- Closes the service window in a robot's column and holds the end of a cable conduit.
- Coordinates (across, up) start on the column's axis, at deck height.
- Window corners: (-92, 21), (66, 21), (70, 67), (2, 130), (-42, 130).
- M6 threads: (-106, 10), (-54, 10), (-21, 10), (12, 10), (74, 10), (82, 69), (8, 139), (-46, 139).
- Machined face, which limits the outline: (-130, 0), (88, 0), (88, 50), (102, 87), (60, 117), (30, 160), (-64, 160).
- A 3 mm foam seal lies under it, squeezed to 2 mm on spacer rings at the screws.
- Conduit fitting at (38, 63): M36 × 1.5, 12 mm of thread, with a 6 mm locknut behind.
- The conduit tugs as the arm swings.
- IP65, in foundry dust and spray; opened to change cables.
- Make 1,200 a year.

A flat plate does all of this, so it is laser-cut from mild steel with no further machining. It is then tumbled and painted.

Thickness has a limit on each side. The fitting's 12 mm of thread must also hold a 6 mm locknut, so the plate has to stay under 6 mm. The longest gap between two screws, up the left edge, is √(60² + 129²) = 142 mm. There the plate alone presses the foam, and thin sheet would bow. I take 4.76 mm, which leaves 1.2 mm of thread to spare.

The outline follows the window and screws, and stays on the machined face. The tightest place is on the right at height 50, where the face ends at 88 mm. A corner at (92, 78) would bring the edge there to 84 + 8 × 49/77 = 89.1 mm, an overhang of 1 mm. So I put the corner at (90, 78), and the plate reaches 84 + 6 × 49/77 = 87.8 mm. Its lower edge is 1 mm above the deck. The corners are rounded by 4 mm, and the shallow one on the right by 60 mm. I ask the foam seal's designer to follow the same outline.

Eight Ø6.6 holes pass the M6 screws. The conduit's hole is Ø36.5, with no thread, because the locknut holds the fitting.

CAD program (FreeCAD, mm):

```python
"""Cable plate. Heights (y) are the brief's plus 345 mm; z = 0 is the face on the foam."""

import math
import FreeCAD as App
import Part
from FreeCAD import Vector

METRIC = {6: {"clear": 6.6}}
CABLE_PLATE = {
    "outline": [(-122, 346, 4), (84, 346, 4), (90, 423, 4), (48, 455, 60), (19, 493, 4), (-52, 493, 4)],
    "thick": 4.76,
    "m": 6,
    "outlet": (38, 408),
    "holes": [(-106, 355), (-54, 355), (-21, 355), (12, 355), (74, 355), (82, 414), (8, 484), (-46, 484)],
}
CONDUIT_BOOT = {"m": 36}


def outline(points):
    """A closed face through the points; the third number rounds that corner."""
    corners = []
    for i, (x, y, r) in enumerate(points):
        p = Vector(x, y, 0)
        before = Vector(*points[i - 1][:2], 0) - p
        after = Vector(*points[(i + 1) % len(points)][:2], 0) - p
        before.normalize()
        after.normalize()
        half = before.getAngle(after) / 2
        middle = before + after
        middle.normalize()
        reach = r / math.tan(half)
        corners.append((p + before * reach, p + middle * (r / math.sin(half) - r), p + after * reach))

    edges = []
    for i, (start, mid, end) in enumerate(corners):
        edges.append(Part.Arc(start, mid, end).toShape())
        edges.append(Part.LineSegment(end, corners[(i + 1) % len(corners)][0]).toShape())
    return Part.Face(Part.Wire(edges))


def pierced(plate, thick, *holes):
    """A plate less round holes, given as (diameter, places)."""
    drills = [Part.makeCylinder(d / 2, thick + 2, Vector(x, y, -1))
              for d, places in holes for x, y in places]
    return plate.cut(drills)


thick = CABLE_PLATE["thick"]
plate = outline(CABLE_PLATE["outline"]).extrude(Vector(0, 0, thick))

result = pierced(plate, thick,
                 (METRIC[CABLE_PLATE["m"]]["clear"], CABLE_PLATE["holes"]),
                 (CONDUIT_BOOT["m"] + 0.5, [CABLE_PLATE["outlet"]]))
Part.show(result)
```
